A plastic tray, 140 x 97 mm, slides over this surface to carry microplates from an open loading place to a press roller at y = 337, which pushes down with up to 60 N (x from the instrument's left side, y from its front). The tray is drawn by a 6 mm pivot screw from below at x = 53, travelling from y = 55 to 441, with a 5 mm peg 25 mm behind it; both need end stops. A 5 mm pin under the tray reaches 2.5 mm down and must be guided along x = 99 as far back as y = 363, except where a steel insert, 64 x 32 x 4.8 mm and centred at (126, 94), takes over and turns the tray crosswise, so that it ends centred on (92, 78). Turned end for end, the insert leaves the tray lengthwise, and the pin then runs on to y = 45, where it needs a stop too. Supports are at (20, 213) and (20, 490) and along a beam at x = 103 to 113 from y = 94; a kerb stands at x = 130 behind y = 359, spills are wiped with 70% ethanol, and 150 are needed yearly. Countersunk M4 screws go down into the two posts and into the beam at (108, 213) and (108, 490), an M3 screw comes up into the insert's centre, and the cover's interlock switch is held on top by two M3 screws, threaded into this part at (19.5, 513) and (33.5, 513).

Slot, groove and pocket must line up with each other, so all are milled into one aluminium plate. It is hard anodised, as the tray slides on it and it is wiped with ethanol.

The plate is 8 mm thick. Even if the whole 60 N pressed on the 46.5 mm strip left of the slot, between supports 277 mm apart, it would sag by 60 x 277³ / (48 x 69,000 x 1984) = 0.19 mm.

The through slot is 7 mm wide. Its front end stops the pivot screw and its back end the peg, so no separate stops are needed. The pin's groove is 5.1 mm wide, for little play, and 3 mm deep, which leaves 0.5 mm under the pin. Its front end stops the pin at y = 45 when the insert is turned. The insert's pocket is 5 mm deep, so the steel lies 0.2 mm below the surface and can't catch the tray.

At the front the plate widens to a round nose of 85 mm radius, which carries nearly all of the tray when it is crosswise.

CAD program (FreeCAD, mm):

```python
"""Deck, drawn in the instrument's x and y, then moved so that its origin is the nose's centre, (88, 85), on the top face."""

import FreeCAD as App
import Part
from FreeCAD import Vector
from math import sqrt

PLATE = 10
COVER_END = 530
MAGNET_Y = COVER_END - 10
DECK, DECK_T, DECK_LEFT, DECK_RIGHT, DECK_END, NOSE_R, NECK_R = 120, 8, 3, 129, 530, 85, 20
UNDER = DECK - DECK_T
PIVOT_X, PIVOT_Y, TRAVEL, SLOT_W = 53, 55, 386, 7
PIN_DX = 78
PIN_DY = 46
PIN_D = 5
GROOVE_W = 5.1
GROOVE_D = 3
GROOVE_X = PIVOT_X + PIN_DY
PEG_R = 25
SELECTOR_X, SELECTOR_Y, SELECTOR_L, SELECTOR_W, SELECTOR_T, GROOVE_FRONT = 126, 94, 64, 32, 5, 45
DECK_POSTS = [(20, 213), (20, 490)]
BEAM_X = 103
CLEARANCE = {2.2: 2.9, 2.9: 3.2, 3: 3.4, 4: 4.5, 5: 5.5, 6: 6.6}

DECK_AT = Vector(DECK_LEFT + NOSE_R, NOSE_R, DECK)
REED_AT = Vector(26.5, MAGNET_Y - 4, DECK)  # the interlock switch, which senses a magnet in the cover
DECK_SCREWS = [(x, y) for left, y in DECK_POSTS for x in (left, BEAM_X + PLATE / 2)]
REED_SCREWS = [(REED_AT.x + x, REED_AT.y - 3) for x in (-7, 7)]
SELECTOR_SCREWS = [(SELECTOR_X, SELECTOR_Y)]


def line(a, b):
    return Part.LineSegment(a, b).toShape()


def arc(a, b, c):
    return Part.Arc(a, b, c).toShape()


def slot(x, front, back, width, depth):
    """A slot along y, down from the deck's top, with the centres of its ends at front and back."""
    r = width / 2
    a, b = Vector(x + r, front, DECK), Vector(x + r, back, DECK)
    c, d = Vector(x - r, back, DECK), Vector(x - r, front, DECK)
    wire = Part.Wire([
        line(a, b),
        arc(b, Vector(x, back + r, DECK), c),
        line(c, d),
        arc(d, Vector(x, front - r, DECK), a),
    ])
    return Part.Face(wire).extrude(Vector(0, 0, -depth))


def straight_track():
    """The deck's groove, in which the cam pin holds the tray lengthwise."""
    end = PIVOT_Y + TRAVEL - PIN_DX + 5
    return slot(GROOVE_X, GROOVE_FRONT, end, GROOVE_W, GROOVE_D)


def holes(places, d):
    return [Part.makeCylinder(d / 2, DECK_T, Vector(x, y, UNDER)) for x, y in places]


def plate():
    corner = 3
    diagonal = corner * (1 - sqrt(0.5))

    # The neck's arc touches the nose and the right side
    dx = DECK_RIGHT + NECK_R - DECK_AT.x
    dy = sqrt((NOSE_R + NECK_R) ** 2 - dx ** 2)
    neck = DECK_AT + Vector(dx, dy, 0)
    to_nose = Vector(-dx, -dy, 0).normalize()
    to_middle = (to_nose + Vector(-1, 0, 0)).normalize()

    nose_left = Vector(DECK_LEFT, DECK_AT.y, DECK)
    neck_start = neck + to_nose * NECK_R
    neck_end = Vector(DECK_RIGHT, neck.y, DECK)
    right = Vector(DECK_RIGHT, DECK_END - corner, DECK)
    back_right = Vector(DECK_RIGHT - corner, DECK_END, DECK)
    back_left = Vector(DECK_LEFT + corner, DECK_END, DECK)
    left = Vector(DECK_LEFT, DECK_END - corner, DECK)

    wire = Part.Wire([
        arc(nose_left, Vector(DECK_AT.x, DECK_AT.y - NOSE_R, DECK), neck_start),
        arc(neck_start, neck + to_middle * NECK_R, neck_end),
        line(neck_end, right),
        arc(right, Vector(DECK_RIGHT - diagonal, DECK_END - diagonal, DECK), back_right),
        line(back_right, back_left),
        arc(back_left, Vector(DECK_LEFT + diagonal, DECK_END - diagonal, DECK), left),
        line(left, nose_left),
    ])
    body = Part.Face(wire).extrude(Vector(0, 0, -DECK_T))
    return body.makeFillet(1.5, [e for e in body.Edges if e.CenterOfMass.z > DECK - 0.01])


front, back = PIVOT_Y - 3, PIVOT_Y + TRAVEL + PEG_R + PIN_D / 2
deck = plate()
deck = deck.cut(slot(PIVOT_X, front + SLOT_W / 2, back - SLOT_W / 2, SLOT_W, DECK_T))  # its ends stop the pivot screw and the peg
deck = deck.cut(straight_track())

length, width = SELECTOR_L + 0.1, SELECTOR_W + 0.1
pocket = Part.makeBox(length, width, SELECTOR_T,
                      Vector(SELECTOR_X - length / 2, SELECTOR_Y - width / 2, DECK - SELECTOR_T))
upright = [e for e in pocket.Edges if abs(e.Vertexes[0].Z - e.Vertexes[-1].Z) > 1]
deck = deck.cut(pocket.makeFillet(3.5, upright))

top = 1.12 * 4 + 0.2
heads = [Part.makeCone(0, top, top, Vector(x, y, DECK - top)) for x, y in DECK_SCREWS]
for tool in holes(DECK_SCREWS, CLEARANCE[4]) + heads + holes(SELECTOR_SCREWS, CLEARANCE[3]) + holes(REED_SCREWS, 3):
    deck = deck.cut(tool)

result = deck.removeSplitter().translated(DECK_AT * -1)
Part.show(result)
```
